This case carries the crank of a three-plunger pump, guides its crossheads and holds splash oil. Datum: middle of the shaft axis; x to the head, y along the shaft, z up.

- Bearing covers: faces y ±91, spigots 85 mm, 17 long; eight M8 on 106 mm.
- Crank and rods sweep 53 mm up and down, 43 back.
- Crossheads: 33.95 mm, y 0 and ±43, running x 69 to 143, thrust 1 kN downwards.
- Oil seals: 38 mm, on washers seated at x 144.
- Head: x 190; M10 at y ±79, z ±25.5; 6 mm dowels at y ±80; pull 13.1 kN. Its leakage must drain below.
- Rear cover: x −66; M6 at y ±70.5, z ±60.5.
- Filler: M33 x 2 at x 136.5, z 62.
- Frame: M10 at x −20 and 150, y ±44, z −90.
- Rails: y ±53; M10 through bolts at x −35 and 135, z −80.

We need 2,000 a year.

A closed box with openings on five sides suits a casting, and 2,000 a year pays for a steel die with slides. I choose A356 aluminium, heat treated, machined and painted.

The die parts in the plane of the plunger axes. The oil room shrinks from 144 x 124 mm at the back to 130 x 80 mm near the front, so one core draws out rearwards and still clears the rods. Walls are 6 to 7 mm at the back.

The three guides are tied by a 12 mm web and bored to 34 mm, which leaves 0.05 mm of play. Each has a slot of about 10 mm for the oil pushed ahead of the crosshead. The slots are in the upper half, since the thrust is downwards.

At the front, a recess open at the bottom drains leaked water. Three 8 mm struts between the feet carry the clamp of the rail bolts. Side lugs give the head screws 21.5 mm of thread.

CAD program (FreeCAD, mm):

```python
"""Crankcase."""

import math

import FreeCAD as App
import Part
from FreeCAD import Vector

PITCH = 43
ROWS = (-PITCH, 0, PITCH)
LEAD_IN = 0.7
LEAD_ANGLE = 30
DRAFT = 1.5
CASE_STOCK = 1
M6, M8, M10 = (6, 1, 5), (8, 1.25, 6.8), (10, 1.5, 8.5)
M33 = (33, 2, 31)
CASE_REAR, CASE_FRONT, CASE_ROUND = -66, 190, 9
CASE_ROWS = [(CASE_REAR, 79, 68), (62, 75.5, 59), (CASE_FRONT, 68, 39)]  # x, half width, half height
ROOM_ROWS = [(CASE_REAR, 72, 62, 15), (47, 70, 55.5, 13.5), (160, 65, 40, 6)]  # and corner bevel
BOSS_D, BOSS_FACE, BOSS_BLEND, BOSS_BORE = 124, 91, 9, 85
COVER_PCD, COVER_THREAD, BOSS_DEPTH, FILLER_DEPTH = 106, 14, 25, 25
LUG_REAR, LUG_SIDE, LUG_HEIGHT, LUG_ROUND = 160, 88, 70, 7
PAD_NOSE, PAD_SIDE, PAD_HEIGHT = 120, 77, 38
RIB_SIDE, RIB_HEIGHT = 77.5, 4
SPARE_HOLES, SPARE_BOSS_D, SPARE_DEPTH = [(y, z) for y in (-57, 57) for z in (-31.5, 31.5)], 20, 20
NOSE_FLOOR = 165
NOSE_OUTLINE = [(45, 34), (45, 24), (72, 13), (72, -13), (45, -24), (45, -50)]  # open below to drain
GUIDE_REAR, GUIDE_D, GUIDE_OUTSIDE, GUIDE_WEB = 76, 34, 42, 12
GUIDE_SLOT, SLOT_TURNS = 10, (45, -45, -45)  # the oil ahead of each crosshead escapes here, clear of the filler
BOSS_POCKET = (25, 7, 13)  # length, width, depth
ROD_SEAL_X = 144
ROD_SEAL_D = 38
FILLER_X, FILLER_D, FILLER_TOP, FILLER_BLEND = 136.5, 47, 62, 6
FILLER_RECESS, FILLER_MOUTH = (37.8, 3.5), (33.5, 7.5)  # for a 33 x 3 O-ring and the thread run-out
FOOT_DROP, FOOT_SIDE, FOOT_LENGTH, FOOT_WIDTH, FOOT_THREAD = 90, 53, 40, 18, 18
FOOT_HOLES = [(x, y) for x in (-20, 150) for y in (-44, 44)]
RAIL_BOLTS, RAIL_BOLT_DROP, RAIL_BOLT_HOLE = (-35, 135), 80, 11
SKIRT_DROP, SKIRT_SIDE, SKIRT_WALL, APRON_DROP = 70.5, 56, 5, 86
STRUTS, STRUT_WALL, STRUT_DROP = (RAIL_BOLTS[0] - 11, RAIL_BOLTS[0] + 11, RAIL_BOLTS[1] - 11), 8, 89  # carry the rail bolts' clamp from foot to foot
EARTH_HOLE = (113, -63, 5)  # x, z, diameter
REAR_SCREWS, REAR_THREAD = [(y, z) for y in (-70.5, 70.5) for z in (-60.5, 60.5)], 13
BLOCK_SCREWS, BLOCK_THREAD = [(y, z) for y in (-79, 79) for z in (-25.5, 25.5)], 21.5
DOWELS = [(-80, 0), (80, 0)]
DOWEL_D = 6
DOWEL_HOLE = 9
DOWEL_GRIP = 0.03
RAIL_LENGTH = 300
RAIL_HOLES = (15, 62.5, 107.5)
RAIL_MIDDLE = RAIL_BOLTS[0] + RAIL_HOLES[2]
GUIDE_BORES = [(ROD_SEAL_D, CASE_FRONT - ROD_SEAL_X), (GUIDE_D, CASE_FRONT - GUIDE_REAR + 1)]


def slope(degrees):
    return math.tan(math.radians(degrees))


def drill_depth(thread, depth):
    return depth + 2 * thread[1]


def level(x=0, y=0, z=0):
    """A plane at the point that looks up."""
    return App.Placement(Vector(x, y, z), App.Rotation())


def plane(origin, x_dir, normal):
    """A plane at the origin with its X axis and normal along the two directions."""
    x, z = Vector(*x_dir), Vector(*normal)
    return App.Placement(Vector(*origin), App.Rotation(x, z.cross(x), z, "ZXY"))


def at(base, points):
    """A spot at each point of a plane."""
    return [base * level(u, v) for u, v in points]


def cover_circle(base, start):
    """Eight spots on the screw circle of a cover, each with its X axis along the circle."""
    turns = [App.Rotation(Vector(0, 0, 1), start + 45 * i) for i in range(8)]
    return [base * App.Placement(Vector(0, 0, 0), turn) * level(0, COVER_PCD / 2) for turn in turns]


def placed(shape, spots):
    """A copy of the shape at each spot."""
    copies = []
    for spot in spots:
        moved = shape.copy()
        moved.Placement = spot
        copies.append(moved)
    return copies


def bored(body, spots, steps):
    """The body with a stepped bore at each spot, from (diameter, depth) pairs."""
    for d, depth in steps:
        body = body.cut(placed(Part.makeCylinder(d / 2, depth, Vector(0, 0, -depth)), spots))
    return body


def tapped(body, spots, thread, depth):
    """The body with a blind tapped hole at each spot."""
    return bored(body, spots, [(thread[0], depth), (thread[2], drill_depth(thread, depth))])


def lead_in(body, spots, d, size=LEAD_IN):
    """The body with a chamfer that lets a seal into the bore at each spot."""
    cone = Part.makeCone(
        d / 2 + size, d / 2 - size, 2 * size / slope(LEAD_ANGLE), Vector(0, 0, 0), Vector(0, 0, -1)
    )
    return body.cut(placed(cone, spots))


def drafted(spots, d, height, degrees=DRAFT):
    """A boss or core of diameter d at each spot, narrowing along the normal."""
    return placed(Part.makeCone(d / 2, d / 2 - height * slope(degrees), height), spots)


def drawn(spots, outline, height, degrees=DRAFT):
    """A prism on the outline at each spot, narrowing along the normal."""
    end = outline.makeOffset2D(-height * slope(degrees), join=2).Wires[0]
    prism = Part.makeLoft([outline, end.translated(Vector(0, 0, height))], True)
    return placed(prism, spots)


def polygon(points):
    corners = [Vector(*p) for p in points]
    return Part.Wire([Part.LineSegment(a, b).toShape() for a, b in zip(corners, corners[1:] + corners[:1])])


def rectangle(length, width):
    x, y = length / 2, width / 2
    return polygon([(-x, -y), (x, -y), (x, y), (-x, y)])


def slot_outline(length, width):
    """A slot along the X axis with round ends, length over all."""
    r = width / 2
    x = length / 2 - r
    return Part.Wire([
        Part.LineSegment(Vector(-x, -r, 0), Vector(x, -r, 0)).toShape(),
        Part.Arc(Vector(x, -r, 0), Vector(x + r, 0, 0), Vector(x, r, 0)).toShape(),
        Part.LineSegment(Vector(x, r, 0), Vector(-x, r, 0)).toShape(),
        Part.Arc(Vector(-x, r, 0), Vector(-x - r, 0, 0), Vector(-x, -r, 0)).toShape(),
    ])


def rounded(points, radius):
    """A closed outline with every corner off the X axis rounded."""
    corners = []
    for before, point, after in zip(points[-1:] + points[:-1], points, points[1:] + points[:1]):
        p = Vector(*point)
        if abs(p.y) <= 1:
            corners.append([p])
            continue
        u = (Vector(*before) - p).normalize()
        v = (Vector(*after) - p).normalize()
        half = u.getAngle(v) / 2
        reach = radius / math.tan(half)
        middle = p + (u + v).normalize() * (radius / math.sin(half) - radius)
        corners.append([p + u * reach, middle, p + v * reach])
    edges = []
    for corner, following in zip(corners, corners[1:] + corners[:1]):
        if len(corner) == 3:
            edges.append(Part.Arc(*corner).toShape())
        edges.append(Part.LineSegment(corner[-1], following[0]).toShape())
    return Part.Wire(edges)


def octagon(w, h, bevel):
    side = [(w - bevel, -h), (w, bevel - h), (w, h - bevel), (w - bevel, h)]
    return side + [(-y, -z) for y, z in side]


def across(x):
    """A plane across the case at x that looks forward."""
    return plane((x, 0, 0), (0, 1, 0), (1, 0, 0))


def side_plane(y):
    """A plane across the shaft at y that looks outward."""
    return plane((0, y, 0), (1, 0, 0), (0, y, 0))


def lofted(rows, rear, front):
    """A smooth solid through the rows, drawn out straight at the rear and the front."""
    body = Part.makeLoft(rows, True, False, False, 8)
    faces = sorted(body.Faces, key=lambda f: f.CenterOfMass.x)
    ends = [(faces[0], -rear), (faces[-1], front)]
    for face, reach in ends:
        if reach:
            body = body.fuse(face.extrude(Vector(reach, 0, 0)))
    return body


def blended(body, tool, radius):
    """The union of both, with a fillet where their surfaces meet."""
    joined = body.fuse(tool)
    old = Part.makeCompound(body.Edges + tool.Edges)

    def is_new(edge):
        middle = edge.valueAt((edge.FirstParameter + edge.LastParameter) / 2)
        return old.distToShape(Part.Vertex(middle))[0] > 0.01

    return joined.makeFillet(radius, [e for e in joined.Edges if is_new(e)])


def case_outside():
    """The crankcase casting before it is cored. The die parts in the plane of the plunger axes."""
    front_x, foot_y = FOOT_HOLES[-1]
    rows = []
    for x, w, h in CASE_ROWS:
        top = w - h * slope(DRAFT)
        row = rounded([(w, 0), (top, h), (-top, h), (-w, 0), (-top, -h), (top, -h)], CASE_ROUND)
        rows += placed(row, [across(x)])
    case = lofted(rows, 10, 10)

    filler = level(FILLER_X, 0, FILLER_TOP + CASE_STOCK - 20)
    case = blended(case, drafted([filler], FILLER_D + 40 * slope(DRAFT), 20)[0], FILLER_BLEND)

    boss = Part.makeCylinder(BOSS_D / 2, 36, Vector(0, 0, -36))
    pad = Part.Face(slot_outline(CASE_FRONT - 5 - PAD_NOSE, PAD_HEIGHT)).extrude(Vector(0, 0, -15))
    pad = pad.makeFillet(2, [e for e in pad.Edges if e.CenterOfMass.z > -1])
    for s in (-1, 1):
        # bearing boss
        case = blended(case, placed(boss, [side_plane(s * (BOSS_FACE + CASE_STOCK))])[0], BOSS_BLEND)
        # pad over the outer seal
        spot = at(side_plane(s * PAD_SIDE), [((PAD_NOSE + CASE_FRONT - 5) / 2, 0)])
        case = blended(case, placed(pad, spot)[0], 2.5)

    # lug for the block screws
    length, width = CASE_FRONT - LUG_REAR + 10, LUG_SIDE - 60 + 0.5
    lug = drawn(
        [level(LUG_REAR + length / 2, 60 + width / 2)], rectangle(length, width), LUG_HEIGHT / 2, 1
    )[0]
    centres = [(e, e.CenterOfMass) for e in lug.Edges]
    lug = lug.makeFillet(LUG_ROUND, [e for e, c in centres if c.y > 65 and c.x < CASE_FRONT and c.z > 1])
    lug = lug.fuse(lug.mirror(Vector(0, 0, 0), Vector(0, 0, 1)))
    # rib on the parting line
    rib_outline = polygon([
        (BOSS_D / 2 - 2, 68),
        (PAD_NOSE + 4, 68),
        (PAD_NOSE + 4, RIB_SIDE - 2),
        (BOSS_D / 2 - 2, RIB_SIDE + 1),
    ])
    rib = drawn([level()], rib_outline, RIB_HEIGHT / 2, 20)[0]
    rib = rib.fuse(rib.mirror(Vector(0, 0, 0), Vector(0, 0, 1)))
    skirt_length = front_x - CASE_REAR - 10
    skirt = drawn(
        [level(front_x - skirt_length / 2, SKIRT_SIDE - SKIRT_WALL / 2, -SKIRT_DROP)],
        rectangle(skirt_length, SKIRT_WALL), 30, -1,
    )
    x, y = FOOT_LENGTH / 2, FOOT_WIDTH / 2 + CASE_STOCK
    feet = drawn(
        [level(bolt + 4, foot_y, -FOOT_DROP - CASE_STOCK) for bolt in RAIL_BOLTS],
        rounded([(-x, -y), (x, -y), (x, y), (-x, y)], 7), 48, -1,
    )
    side = Part.makeCompound([lug, rib] + skirt + feet)
    case = case.fuse(side.Solids)
    case = case.fuse(side.mirror(Vector(0, 0, 0), Vector(0, 1, 0)).Solids)

    # apron between the front feet, with its post
    apron = plane((front_x, 0, -APRON_DROP), (0, 1, 0), (0, 0, 1))
    case = case.fuse(drawn([apron], rectangle(2 * foot_y, SKIRT_WALL), 44, -1))
    case = case.fuse(drafted([apron], 2 * SKIRT_WALL, 44, -1))
    struts = [level(x, 0, -STRUT_DROP) for x in STRUTS]
    case = case.fuse(drawn(struts, rectangle(STRUT_WALL, 2 * foot_y), 44, -1))
    spare_boss = Part.makeCylinder(SPARE_BOSS_D / 2, CASE_FRONT - LUG_REAR + 5)
    case = case.fuse(placed(spare_boss, at(across(LUG_REAR), SPARE_HOLES)))
    return case.common(
        Part.makeBox(
            CASE_FRONT - CASE_REAR + 2 * CASE_STOCK, 3 * BOSS_FACE, 3 * FOOT_DROP,
            Vector(CASE_REAR - CASE_STOCK, -1.5 * BOSS_FACE, -1.5 * FOOT_DROP),
        )
    )


def case_room():
    """The oil room round the crosshead guides, drawn out through the open back."""
    length = NOSE_FLOOR - GUIDE_REAR
    rows = []
    for x, w, h, bevel in ROOM_ROWS:
        rows += placed(rounded(octagon(w, h, bevel), 4), [across(x)])
    room = lofted(rows, 2 * CASE_STOCK, 0)
    room = room.cut(drawn([across(GUIDE_REAR)], rectangle(2 * BOSS_FACE, GUIDE_WEB), length, -1))
    guides = at(across(GUIDE_REAR), [(y, 0) for y in ROWS])
    room = room.cut(drafted(guides, GUIDE_OUTSIDE, length, -1))
    room = room.fuse(drafted(guides, GUIDE_D - 2 * CASE_STOCK, ROD_SEAL_X + CASE_STOCK - GUIDE_REAR, 1))
    for guide, turn in zip(guides, SLOT_TURNS):
        guide = guide * App.Placement(Vector(0, 0, 0), App.Rotation(Vector(0, 0, 1), 90 + turn))
        room = room.fuse(drafted([guide], GUIDE_D + 2, 4, LEAD_ANGLE))  # lead-in for the crosshead
        slot = at(guide, [(GUIDE_D / 2, 0)])
        room = room.fuse(drawn(slot, rectangle(GUIDE_D / 2, GUIDE_SLOT + 1), ROD_SEAL_X - 2 - GUIDE_REAR, 0.6))
    return room


def case_nose():
    """The drained recess and the seal bores, drawn out to the front."""
    front = CASE_FRONT + 2 * CASE_STOCK
    recess = rounded(NOSE_OUTLINE[::-1] + [(-y, z) for y, z in NOSE_OUTLINE], 4)
    nose = drawn([plane((front, 0, 0), (0, -1, 0), (-1, 0, 0))], recess, front - NOSE_FLOOR)[0]
    seals = at(across(ROD_SEAL_X + CASE_STOCK), [(y, 0) for y in ROWS])
    return nose.fuse(drafted(seals, ROD_SEAL_D - 3 * CASE_STOCK, NOSE_FLOOR - ROD_SEAL_X, -1))


def case_side_core():
    """The bearing opening and the pockets between the cover screws, drawn out to the far side."""
    face = plane((0, BOSS_FACE + 2 * CASE_STOCK, 0), (1, 0, 0), (0, -1, 0))
    opening = drafted([face], BOSS_BORE - 2 * CASE_STOCK, BOSS_DEPTH, 1)[0]
    pocket = slot_outline(*BOSS_POCKET[:2])
    return opening.fuse(drawn(cover_circle(face, 22.5), pocket, BOSS_POCKET[2], 3))


def filler_core():
    top = plane((FILLER_X, 0, FILLER_TOP + 2 * CASE_STOCK), (1, 0, 0), (0, 0, -1))
    return drafted([top], M33[2] - 2 * CASE_STOCK, FILLER_DEPTH)[0]


case = case_outside()
side_core = case_side_core()
far_side_core = side_core.mirror(Vector(0, 0, 0), Vector(0, 1, 0))
for core in (case_room(), case_nose(), side_core, far_side_core, filler_core()):
    case = case.cut(core)

# machined faces
case = case.common(
    Part.makeBox(
        CASE_FRONT - CASE_REAR, 2 * BOSS_FACE, 2 * FOOT_DROP,
        Vector(CASE_REAR, -BOSS_FACE, -FOOT_DROP),
    )
)
case = case.cut([
    Part.makeBox(
        RAIL_LENGTH, 10, FOOT_DROP,
        Vector(RAIL_MIDDLE - RAIL_LENGTH / 2, y, -SKIRT_DROP - FOOT_DROP),
    )
    for y in (-FOOT_SIDE - 10, FOOT_SIDE)
])

filler = [level(FILLER_X, 0, FILLER_TOP)]
case = case.cut(placed(Part.makeCylinder(FILLER_D / 2 + 2, 2), filler))
case = bored(case, filler, [FILLER_RECESS, FILLER_MOUTH, (M33[0], FILLER_DEPTH)])
case = lead_in(case, filler, FILLER_RECESS[0])

case = bored(case, at(across(CASE_FRONT), [(y, 0) for y in ROWS]), GUIDE_BORES)
case = lead_in(case, at(across(NOSE_FLOOR), [(y, 0) for y in ROWS]), ROD_SEAL_D)
case = tapped(case, at(across(CASE_FRONT), BLOCK_SCREWS), M10, BLOCK_THREAD)
case = bored(case, at(across(CASE_FRONT), SPARE_HOLES), [(M10[2], SPARE_DEPTH)])
case = bored(case, at(across(CASE_FRONT), DOWELS), [(DOWEL_D - DOWEL_GRIP, DOWEL_HOLE)])

rear = plane((CASE_REAR, 0, 0), (0, 1, 0), (-1, 0, 0))
case = tapped(case, at(rear, REAR_SCREWS), M6, REAR_THREAD)

for y in (-BOSS_FACE, BOSS_FACE):
    case = bored(case, [side_plane(y)], [(BOSS_BORE, BOSS_DEPTH)])
    case = lead_in(case, [side_plane(y)], BOSS_BORE)
    case = tapped(case, cover_circle(side_plane(y), 0), M8, COVER_THREAD)

under = plane((0, 0, -FOOT_DROP), (1, 0, 0), (0, 0, -1))
case = tapped(case, at(under, FOOT_HOLES), M10, FOOT_THREAD)

case = case.cut([
    Part.makeCylinder(
        RAIL_BOLT_HOLE / 2, 2 * BOSS_FACE, Vector(x, -BOSS_FACE, -RAIL_BOLT_DROP), Vector(0, 1, 0)
    )
    for x in RAIL_BOLTS
])
case = case.cut(
    Part.makeCylinder(
        EARTH_HOLE[2] / 2, 2 * BOSS_FACE, Vector(EARTH_HOLE[0], -BOSS_FACE, EARTH_HOLE[1]), Vector(0, 1, 0)
    )
)

result = case.removeSplitter()
Part.show(result)
```
